Needed: the pin on which a drone's folding arm turns. Heights are from the upper ear's top face, z = 0, downwards.

- Two plastic ears have 6.1 mm holes. Their outer faces are at 0 and -52, their inner faces at -8 and -44.
- Between them turns the arm, on two plastic bushes of 6.06 mm bore. It has 0.4 mm of end play, which must remain however hard the pin is tightened.
- Below the ears there is room for an M5 washer, 1 mm thick, and an M5 locknut, 6.2 mm high.
- An unlocked arm weighs about 1 kg, with its centre 350 mm out. This puts some 130 N on each bush. In flight a separate lock carries the load.
- The arm is folded several times a day, outdoors and in chemical mist.
- 12,000 a year.

The end play decides the shape. A plain bolt would pull the ears together, so this one has a shoulder. Its 6 mm shank is exactly 52 mm long, from the head to the lower ear's face. The nut draws its washer against the shoulder and can't squeeze the plastic.

The load is small: 130 N, some 8 mm from the ear's middle, bends the shank with 130 x 8 / 21 = 50 MPa. The bushes' bore sets the diameter, not strength.

Below the shoulder, the M5 end runs to z = -61 and shows 1.8 mm past the nut. A short neck, 4.48 mm across, separates thread and shoulder. This is also the diameter on which the thread is rolled.

The head is 11 mm across and 4 mm high, with a 4 mm hexagon socket. At 12,000 a year, cold heading from 23MnB4 wire forms head, socket and steps with hardly any waste. The bolt is then hardened and zinc-plated against the wet.

CAD program (FreeCAD, mm):

```python
"""Pivot bolt."""

import math

import FreeCAD as App
import Part
from FreeCAD import Vector

EAR_TOP = 26
PIVOT_D = 6
PIVOT_HEAD, PIVOT_KEY, PIVOT_THREAD, PIVOT_BLANK = (11, 4), (4, 2.6), 9, 4.48  # the M5 end is rolled on its pitch diameter
PIVOT_THREAD_TOP = -2 * EAR_TOP - 0.8


def pivot_bolt_profile(tip):
    """Half its section from the head to the point, the M5 end with the radius tip."""
    (head, high), r, end = PIVOT_HEAD, PIVOT_D / 2, -2 * EAR_TOP - PIVOT_THREAD
    neck = [(r, -2 * EAR_TOP), (2.5, -2 * EAR_TOP), (PIVOT_BLANK / 2, -2 * EAR_TOP - 0.5), (PIVOT_BLANK / 2, PIVOT_THREAD_TOP)]
    rolled = [(tip, PIVOT_THREAD_TOP)] if tip > PIVOT_BLANK / 2 else []
    return [(0, high), (head / 2 - 0.6, high), (head / 2, high - 0.6), (head / 2, 0), (r, 0), *neck, *rolled, (tip, end), (0, end)]


points = [Vector(x, 0, z) for x, z in pivot_bolt_profile(2.5)]
profile = Part.Face(Part.makePolygon(points + points[:1]))
bolt = profile.revolve(Vector(0, 0, 0), Vector(0, 0, 1), 360)

key_r = PIVOT_KEY[0] / 2 / math.cos(math.radians(30))
corners = [
    Vector(key_r * math.cos(math.radians(60 * i)), key_r * math.sin(math.radians(60 * i)), PIVOT_HEAD[1])
    for i in range(6)
]
key = Part.Face(Part.makePolygon(corners + corners[:1])).extrude(Vector(0, 0, -PIVOT_KEY[1]))
bolt = bolt.cut(key)

result = bolt
Part.show(result)
```
